We have a grease distributor, 0.45 kg, that must stand upright on a robot's arm, on a carriage that starts and stops all day. It needs a bracket.

Zero is the arm's machined pad, on the centre line, directly under the distributor's rear face. The pad has two M6 threads 36 mm ahead of that face, 20 mm to each side. The distributor's two M5 threads are in its rear face, 81.5 mm up and 36 mm to each side. Its body is 98 mm wide, 124 mm at the top, and about 20 mm deep. Outlets point down, 17 mm apart, and end 32.5 mm above the pad. From the middle four, centred on the line, 4 mm plastic tubes must turn to the rear and pass the bracket at 18.5 mm height without chafing; grommets for 7 mm holes in 3 mm sheet are available. Both pairs of screws must be reachable with a key.

200 a year.

One bend joins the two faces: a foot on the pad and an upright behind the distributor. I laser-cut it from 3 mm S355 sheet, fold it once with a 4 mm inside radius, and powder-coat it.

The foot runs forward under the distributor for 50 mm. Its 6.6 mm holes at 36 mm lie ahead of the body, which is 20 mm deep, so a key comes straight down on them. The distributor's screws go in from behind, through 5.5 mm holes at 81.5 mm height.

The upright is 94 mm wide and 104 mm high. That leaves 11 mm of sheet outside the distributor's screw centres and 22.5 mm above them. At this width 3 mm sheet holds half a kilogram steadily without a gusset, which would stand in the way of the tubes.

Four 7 mm holes, 17 mm apart at 18.5 mm height, take the grommets, each in line with its outlet. Their lower edges stay 8 mm above the end of the bend, so folding doesn't pull them oval.

The part in CadQuery (millimetres):

```python
"""Distributor bracket."""

import cadquery as cq

PLATE_3 = 3.04
BEND_R = 4
CLEAR = {3: 3.4, 4: 4.5, 5: 5.5, 6: 6.6, 8: 9, 10: 11, 12: 13.5, 16: 17.5}  # ISO 273
GREASE_DROP = 63
GREASE_GROMMET = 7
MANIFOLD_Z = 2040
MANIFOLD_SCREWS = 72
VALVE_PITCH = 17
STANDARD, STANDARD_SCREWS = (50, 94, 104), (36, 40)  # the distributor's bracket: foot, width, height; screws
INNER_Z = 1792
BEAM_Z = (13, 165)
PAD_PROUD = 1.5
INNER_PADS = (BEAM_Z[0] - PAD_PROUD, BEAM_Z[1] + PAD_PROUD)

MANIFOLD_UP = MANIFOLD_Z - INNER_Z - INNER_PADS[1]

foot, width, height = STANDARD
bracket = (
    cq.Workplane("XZ")
    .polyline([(foot, 0), (-PLATE_3, 0), (-PLATE_3, height), (0, height), (0, PLATE_3), (foot, PLATE_3)])
    .close()
    .extrude(width / 2, both=True)
    .edges(cq.selectors.NearestToPointSelector((0, 0, PLATE_3)))
    .fillet(BEND_R)
    .edges(cq.selectors.NearestToPointSelector((-PLATE_3, 0, 0)))
    .fillet(BEND_R + PLATE_3)
)

# for the grease lines
bracket = (
    bracket.copyWorkplane(cq.Workplane("YZ", origin=(0, 0, MANIFOLD_UP - GREASE_DROP)))
    .rarray(VALVE_PITCH, 1, 4, 1)
    .hole(GREASE_GROMMET)
)

bracket = (
    bracket.copyWorkplane(cq.Workplane("XY", origin=(0, 0, PLATE_3)))
    .pushPoints([(STANDARD_SCREWS[0], i * STANDARD_SCREWS[1] / 2) for i in (-1, 1)])
    .hole(CLEAR[6])
    .copyWorkplane(cq.Workplane("YZ"))
    .pushPoints([(i * MANIFOLD_SCREWS / 2, MANIFOLD_UP) for i in (-1, 1)])
    .hole(CLEAR[5])
)

result = bracket
```
